Hoses and cables cross from a truck's chassis to its moving mast on folding steel arms. Clamps on the arms hold the lines one above the other.
- Lines: hoses of 18, 11 and 11 mm, cables of 8 and 5 mm.
- The arm is 12 mm thick and 32 mm wide. Two M5 x 25 screws come up through it, 18 mm apart across the arm.
- Nothing may stand more than 101 mm above the arm, where it passes through a window.
- Lines arrive with their end fittings on, so they can't be threaded through endwise.
- The grip must not cut a hose that flexes on every stroke.
- 900 a year, with no money for a mould.

Lines with fittings have to go in from the side. Each lies in a round seat of its own diameter, open to one edge through a throat 0.8 times as wide. It is pushed in and stays there, with no lid or extra screws.

That calls for a material that is slippery and gives a little: acetal, laser-cut from 10 mm sheet, so no mould is needed. The body is 36 mm wide and 97 mm high, 4 mm under the window's limit. At least 4 mm of plastic stands between neighbouring seats.

Soft plastic alone doesn't spare the hoses: on a square rim, a flexing hose would chafe through its cover. So the rims of seats and throats have a radius of 1 mm on both faces. It is milled after the laser, with a rounding cutter whose tip passes the narrowest throat, 4 mm wide. That leaves 8 mm of each seat's length at full size, and at least 2 mm of flat face between neighbouring rims.

The thickest hose sits lowest. Below it 19 mm of solid material is left for two M5 threads, 14.5 mm deep, tapped from the lower edge. Through a 12 mm arm, the screws engage 13 mm.

CAD program (build123d, mm):

```python
"""Loop clamp."""

import math
from functools import cache
from build123d import *

CLAMP_W, CLAMP_H, CLAMP_T, CLAMP_LINES = 36, 97, 10, [(18, 28), (11, 47), (11, 62), (8, 76), (5, 87)]  # diameter and height of each line
ADD, CUT = Mode.ADD, Mode.SUBTRACT


def outline(corners):
    """A face through corners (u, v) or (u, v, radius)."""
    points, edges, ends = [Vector(c[0], c[1]) for c in corners], [], []
    for k, c in enumerate(corners):
        here = points[k]
        back, on = (points[k - 1] - here).normalized(), (points[(k + 1) % len(points)] - here).normalized()
        radius, half = c[2] if len(c) > 2 else 0, math.radians(back.get_angle(on)) / 2
        reach = radius / math.tan(half)
        ends.append((here + back * reach, here + (back + on).normalized() * (radius / math.sin(half) - radius) if radius else here,
                     here + on * reach))
    for before, (first, middle, last) in zip(ends[-1:] + ends, ends):
        if (first - before[2]).length > 1e-6:
            edges.append(Edge.make_line(before[2], first))
        if (last - first).length > 1e-6:
            edges.append(Edge.make_three_point_arc(first, middle, last))
    face = Face(Wire(edges))
    return face if face.normal_at().Z > 0 else -face


def rect(u, v, r=0):
    return outline([(u[0], v[0], r), (u[1], v[0], r), (u[1], v[1], r), (u[0], v[1], r)])


def span(half, middle=0):
    return middle - half, middle + half


def block(x, y, z, r=0, mode=ADD, on=Plane.XY):
    extrude(on * Pos(0, 0, z[0]) * rect(x, y, r), z[1] - z[0], mode=mode)


def holes(d, spots):
    with Locations(*spots):
        Hole(d / 2)


CLAMP_SCREWS = span(9)


def blind_thread(d, depth, z, way=-1, at=(0, 0), on=Plane.XY):
    """A tapped hole from the face at z, with the room that the drill leaves under it."""
    pitch = {5: 0.8, 6: 1, 8: 1.25, 10: 1.5, 12: 1.75, 16: 2}[d]
    core = {5: 4.2, 6: 5, 8: 6.8, 10: 8.5, 12: 10.2, 16: 14}[d]
    rows = [(0, 0), (d, 0), (d, depth), (core, depth), (core, depth + 2 * pitch), (0, depth + 2 * pitch + 0.3 * core)]
    revolve(on * Pos(*at) * (Plane.XZ * outline([(w / 2, z + way * h) for w, h in rows])), Axis(on.from_local_coords((*at, 0)), on.z_dir), mode=CUT)


CLAMP_THREAD = 14.5
CLAMP_RIM = 1  # radius on the rims of seats and throats


@cache
def make_loop_clamp():
    with BuildPart() as part:  # each line is pushed in through a narrower throat
        block(span(CLAMP_W / 2), (0, CLAMP_H), (0, CLAMP_T), 2)
        for d, z in CLAMP_LINES:
            holes(d, [(0, z)])
            block((0, CLAMP_W), span(0.4 * d, z), (0, CLAMP_T), mode=CUT)
        inside = lambda p: abs(p.X) < CLAMP_W / 2 - 1 and 1 < p.Y < CLAMP_H - 1  # not on the clamp's outer edges
        rims = [edge for face in part.faces().filter_by(Axis.Z) for edge in face.edges() if inside(edge @ 0.5)]
        fillet(rims, CLAMP_RIM)  # the hoses flex against them
        for x in CLAMP_SCREWS:
            blind_thread(5, CLAMP_THREAD, 0, -1, (x, CLAMP_T / 2), Plane.XZ)
    return part.part


result = make_loop_clamp()
```
